- Front of a female flat-face coupler, ISO 16028 size 12.5: receives a hose's 24.5 nose and holds it with 4 mm balls.
- Datum: rear face, which bears on a valve unit's 28.8 flange with 21.6 kN outward; distances run outward.
- Slider's socket: M30x1 from 1 to 13.
- Coupling face at 42. With the hose in, its ball race (root 22.1) lies at 37.5 and pulls outward with 7 kN.
- Ball ring inside: 24.4 across in front, with a 25.5 flange that must stop at 33.5.
- Locking sleeve outside: bore 30.5 over the balls, 34.3 behind. Its spring bears at 20.5, and its stop ring, 33.3 inside, comes to rest at 18.8.
- With no hose in, balls must not fall out inward.
- 500 N sideways at the face. Outside the oil; mud and salt reach it.
- 4,000 a year.

Balls bear on this part and the hose's nose rubs in it, while its thread must stay tough. That suits 16MnCr5: turned, seats ball-milled, only the front case hardened, then the 24.6 mouth ground. Mud and salt would rust it bare, so it is zinc plated last, and baked at once against hydrogen embrittlement.

Fourteen seats share the pull at 500 N each. Between them 84 mm² of wall remains, so 7 kN gives 83 MPa, and the lands are still 1.8 mm wide where the seats have full width.

Each seat is 4.1 wide with a round inner end. That end leaves an opening of about 3.6 mm at the mouth, so the 4 mm ball shows through but cannot drop out.

The bore behind the mouth is 25.7; its step at 33.5 stops the ring. At the rear this leaves 133 mm² against the flange: 21.6 kN gives 162 MPa.

One 34 mm collar, from 18.8 to 20.5, serves both the sleeve's spring and its stop ring.

CAD program (OpenSCAD, mm):

```openscad
// Ball body. z runs outward; the rear face, from which the brief measures, lies at z = 11 (BODY_BACK).

$fn = 96;

BREAK = 0.3;
SOCKET_D = 34;
FEMALE_FACE = 53;
MOUTH_D = 24.6;
BODY_D = 30.3;
MOUTH_CHAMFER = 1;

// balls and their seats, whose round inner ends are centred at radius BALL_CUP_R
BALL_D = 4;
BALL_Z = 48.5;
BALLS = 14;
BALL_HOLE_D = 4.1;
BALL_CUP_R = 13.2;

BODY_BORE = 25.7;
BODY_STEP = 44.5;
BODY_BACK = 11;
COLLAR_FRONT = 31.5;
COLLAR_BACK = 29.8;
thread = 30;
LEDGE_D = 28.8;  // the guide tube's flange, which leads the valve unit's thrust into the ball body

THREAD_FILLET = 0.5;
THREAD_CHAMFER = (thread - LEDGE_D) / 2;

// Points of an arc about c, from angle a to angle b.
function arc(c, r, a, b, steps = 16) =
    [for (i = [0 : steps]) let (t = a + (b - a) * i / steps) c + r * [cos(t), sin(t)]];

module body() {
    rotate_extrude()
        polygon(concat(
            [
                [MOUTH_D / 2, FEMALE_FACE - MOUTH_CHAMFER],
                [MOUTH_D / 2 + MOUTH_CHAMFER, FEMALE_FACE],
                [BODY_D / 2 - BREAK, FEMALE_FACE],
                [BODY_D / 2, FEMALE_FACE - BREAK]
            ],
            arc([BODY_D / 2 + BREAK, COLLAR_FRONT + BREAK], BREAK, 180, 270),
            [
                [SOCKET_D / 2, COLLAR_FRONT],
                [SOCKET_D / 2, COLLAR_BACK]
            ],
            arc([thread / 2 + THREAD_FILLET, COLLAR_BACK - THREAD_FILLET], THREAD_FILLET, 90, 180),
            [
                [thread / 2, BODY_BACK + THREAD_CHAMFER],
                [thread / 2 - THREAD_CHAMFER, BODY_BACK],
                [BODY_BORE / 2, BODY_BACK],
                [BODY_BORE / 2, BODY_STEP],
                [MOUTH_D / 2, BODY_STEP]
            ]
        ));
}

// Round-ended cutter along z, with its inner end centred on the origin.
module ball_seat() {
    rotate_extrude()
        intersection() {
            hull() {
                circle(d = BALL_HOLE_D);
                translate([0, BALL_D]) circle(d = BALL_HOLE_D);
            }
            translate([0, -BALL_HOLE_D])
                square([BALL_HOLE_D, BALL_D + 2 * BALL_HOLE_D]);
        }
}

// Places children evenly spaced on a diameter, each with its z pointing outward.
module around(d, z, count) {
    for (k = [0 : count - 1])
        rotate([0, 0, (k + 0.5) * 360 / count])
            translate([d / 2, 0, z])
                rotate([0, 90, 0])
                    children();
}

difference() {
    body();
    around(2 * BALL_CUP_R, BALL_Z, BALLS)  // the round end leaves the lip that keeps the ball in
        ball_seat();
}
```
